Two narrow troughs in a gel tank each need a 0.25 mm platinum anode held level, 16 mm above the bench and about 150 mm long, where no hand can reach to thread it; that makes 8,000 carriers a year, all to one pattern. From the bench and the tank's centre, the carrier screws down with 2.9 mm screws on bosses at (±78, 14), 108 high, and below them has the space from y 24 to 29.5, above a floor at 5 mm and between end walls 79.8 mm out; a cassette's chamber fills x ±69 from 85 mm up. The wire comes down at x 76 in a 0.8 mm insulating tube, at either end of the pattern, in warm buffer.

The wire is laced on the bench and the whole frame then lowered in. It is a U moulded in polycarbonate, 3 mm thick, so it fits between trough wall and cassette rails. The bar lies 6 to 12 mm up, 1 mm off the floor. Legs 8 mm wide lean outward and pass the chamber, and ears reach 12.5 mm inward to the screws.

Stays at x ±25 split the wire into three spans of about 50 mm and hold it 4 mm above the bar. Paired 1.2 mm holes in each leg let its end be tied by lacing alone. A groove 1.2 mm wide and 0.9 deep sinks the tube below the leg's face, clear of the rails. Both legs have groove and holes, so the same piece, turned half round, serves the other trough.

The part in build123d (millimetres):

```python
"""Lower carrier; z is from the bench, and y from the middle of the blade, which stands 26.5 from the tank's centre."""

from math import radians, tan
from build123d import *

DRAFT = 1
SLOPE = tan(radians(DRAFT))
TOWER_X = 78
SCREW_CLEAR = 3.2
LACE_HOLE = 1.2
LACE_PITCH = 3
BLADE, LUG_W, LUG_T = 3, 8, 2.4
LOWER_Y, LOWER_FOOT, LOWER_BAR, ANODE_Z = 26.5, (78.5, 6), 6, 16
ANODE_X = 76
STAY_X = 25
STAY_W = 6
GROOVE_DEPTH = 0.9
EAR_Y = 14
EAR_Z = 108
UP = (Align.CENTER, Align.CENTER, Align.MIN)
TOWERS = (TOWER_X, 0), (-TOWER_X, 0)
grooved = True

(x, z), reach = LOWER_FOOT, LOWER_Y - EAR_Y - BLADE / 2
root, middle = LUG_T + reach * SLOPE, EAR_Z + LUG_T / 2
with BuildPart() as carrier:
    with BuildSketch(Plane.XZ) as frame:
        Polygon((0, z), (x, z), (TOWER_X + LUG_W / 2, middle), (TOWER_X - LUG_W / 2, middle), (x - LUG_W, z + LOWER_BAR), (0, z + LOWER_BAR), align=None)
        fillet(frame.vertices().filter_by(lambda v: v.X > 0 and v.Y < ANODE_Z), 2)
        with Locations((TOWER_X, middle)):
            Rectangle(LUG_W + 1, root)
        # A stay for the wire's span, and the lacing holes
        with Locations((STAY_X, ANODE_Z + STAY_W / 2)):
            RectangleRounded(STAY_W, ANODE_Z + STAY_W / 2 - z - 1, 2, align=(Align.CENTER, Align.MAX))
        with Locations((STAY_X, ANODE_Z), (ANODE_X, ANODE_Z), (ANODE_X, ANODE_Z + LACE_PITCH)):
            Circle(LACE_HOLE / 2, mode=Mode.SUBTRACT)
        mirror(about=Plane.YZ)
    extrude(amount=BLADE / 2, both=True)
    # Ears that reach in over the screw bosses
    with BuildSketch(Plane.XZ.offset(BLADE / 2)):
        with Locations((TOWER_X, middle), (-TOWER_X, middle)):
            Rectangle(LUG_W + 1, root)
    extrude(amount=reach + LUG_W / 2, taper=DRAFT / 2)
    with Locations(*[(x, EAR_Y - LOWER_Y, middle) for x, _ in TOWERS]):
        Cylinder(SCREW_CLEAR / 2, 2 * LUG_T, mode=Mode.SUBTRACT)
    if grooved:
        with Locations((ANODE_X, BLADE / 2, ANODE_Z), (-ANODE_X, BLADE / 2, ANODE_Z)):
            Box(LACE_HOLE, 2 * GROOVE_DEPTH, EAR_Z, align=UP, mode=Mode.SUBTRACT)

result = carrier.part
```
